This is the right-hand member of the upper frame of a small indoor vehicle; it carries about 65 N of a water tank and lets a mast through. Measured along it from its middle, it reaches from -171.45 to +171.45 mm, 38.1 mm wide and high like the members it joins. A 33.3 mm square connector sits inside the -171.45 end, held by M3 screws 5.58 mm from that end and 13.47 mm above and below mid-height; the next member's 12.6 mm spigot and four M3 screws on a 13.83 mm square enter its inner side at +152.4, where a post's 12.6 mm bush also enters the top. The 20 mm square mast stands at -38.1 with two 4.5 mm cables side by side against its outer face, and M3 screws 25.97 mm before and behind its axis, 6.92 mm either side of centre, hold its brackets. Deck screws (M3) sit at +66.7 and -104.8. Two are needed a year.

The neighbours' spigots and screws all fall on a 19.05 mm grid, so I keep the section and hole pattern of robot-kit channel, in 6063-T6: 38.1 mm square, 2.3 mm wall, open downward. It is sawn to 342.9 mm. The 33.5 mm between its flanges takes the 33.3 mm connector, and 12.7 and 3.6 mm holes take spigots and M3 screws.

Only the web differs from the other lengths, so this one starts as undrilled section. A 20.6 mm square window gives the mast 0.3 mm all round. A notch 12 mm wide, reaching 16.4 mm from the mast's axis, passes both cables and stops 0.35 mm short of the flange's inner face, so the flange stays whole.

I leave out the large hole at the mast and the small ones within 14.5 mm of its axis along the channel, since the window would cut into many of them and leave thin edges beside others. The next large holes stay, with 2.4 mm of web between them and the window. The bracket screws keep their grid holes.

The model, in build123d:

```python
"""Mast channel."""

from math import cos, radians
from build123d import *

CUT = Mode.SUBTRACT
PITCH, BIG_HOLES = 19.05, 17
CHANNEL, CHANNEL_WALL, CHANNEL_R, CHANNEL_ROOT_R = 2 * PITCH, 2.3, 2, 0.5
CHANNEL_LEN = (BIG_HOLES + 1) * PITCH
INSIDE = CHANNEL - 2 * CHANNEL_WALL
BIG_D, SMALL_D, HUB_CIRCLE = 12.7, 3.6, 19.56
NEAR, FAR = HUB_CIRCLE / 2 * cos(radians(45)), PITCH * cos(radians(45))
PROFILE = 20
MAST_Y = -PITCH
MAST_WINDOW, NOTCH_W, NOTCH_TO, WINDOW_R = PROFILE + 0.6, 12, 16.4, 1.6


def corners(x, y):
    return [(a * x / 2, b * y / 2) for a in (-1, 1) for b in (-1, 1)]


BIG_AT = [(k - BIG_HOLES // 2) * PITCH for k in range(BIG_HOLES)]
SMALL_GROUP = [*corners(2 * NEAR, 2 * NEAR), *corners(2 * FAR, 2 * FAR), (0, HUB_CIRCLE / 2), (0, -HUB_CIRCLE / 2), (PITCH / 2, 0)]
SMALL_AT = [(BIG_AT[0] - PITCH / 2, 0), *((x + a, b) for x in BIG_AT for a, b in SMALL_GROUP)]
MAST_ALONG = MAST_Y - PITCH  # the mast's place along its channel
MAST_WEB_BIG = [x for x in BIG_AT if abs(x - MAST_ALONG) > 1]
MAST_WEB_SMALL = [p for p in SMALL_AT if abs(p[0] - MAST_ALONG) > FAR + 1]
CHANNEL_SECTION = [(-PITCH, -PITCH, 0), (-INSIDE / 2, -PITCH, 0), (-INSIDE / 2, INSIDE / 2, CHANNEL_ROOT_R), (INSIDE / 2, INSIDE / 2, CHANNEL_ROOT_R),
                   (INSIDE / 2, -PITCH, 0), (PITCH, -PITCH, 0), (PITCH, PITCH, CHANNEL_R), (-PITCH, PITCH, CHANNEL_R)]


def outline(points):
    """A face through corners (x, y, radius)."""
    with BuildSketch(mode=Mode.PRIVATE) as face:
        with BuildLine():
            Polyline([p[:2] for p in points], close=True)
        make_face()
        for radius in {p[2] for p in points} - {0}:
            fillet([v for v in face.vertices() if any(abs(v.X - x) + abs(v.Y - y) < 1e-6 for x, y, r in points if r == radius)], radius)
    return face.sketch


def hole_pattern(big, small):
    """The holes in one face of a channel."""
    return Sketch([Pos(x, 0) * Face(Wire.make_circle(BIG_D / 2)) for x in big] + [Pos(p) * Face(Wire.make_circle(SMALL_D / 2)) for p in small])


def mast_window():
    """The mast's way through the web. The notch for the cables is drawn toward +x here, and is turned to the channel's outer side, -y, when it is cut."""
    with BuildSketch(mode=Mode.PRIVATE) as window:
        Rectangle(MAST_WINDOW, MAST_WINDOW)
        Rectangle(NOTCH_TO, NOTCH_W, align=(Align.MIN, Align.CENTER))
        fillet(window.vertices(), WINDOW_R)
    return window.sketch


def drilled_channel(web_big, web_small):
    section = Plane.YZ * outline(CHANNEL_SECTION)
    flange_holes, web_holes = Plane.XZ * hole_pattern(BIG_AT, SMALL_AT), hole_pattern(web_big, web_small)
    with BuildPart() as part:
        extrude(section, CHANNEL_LEN / 2, both=True)
        extrude(Pos(0, -CHANNEL, 0) * flange_holes, 2 * CHANNEL, dir=(0, 1, 0), mode=CUT)
        extrude(web_holes, CHANNEL, mode=CUT)
    return part.part


channel, window = drilled_channel(MAST_WEB_BIG, MAST_WEB_SMALL), Pos(MAST_ALONG, 0) * Rot(0, 0, -90) * mast_window()
with BuildPart() as part:
    add(channel)
    extrude(window, CHANNEL, mode=CUT)

result = part.part
```
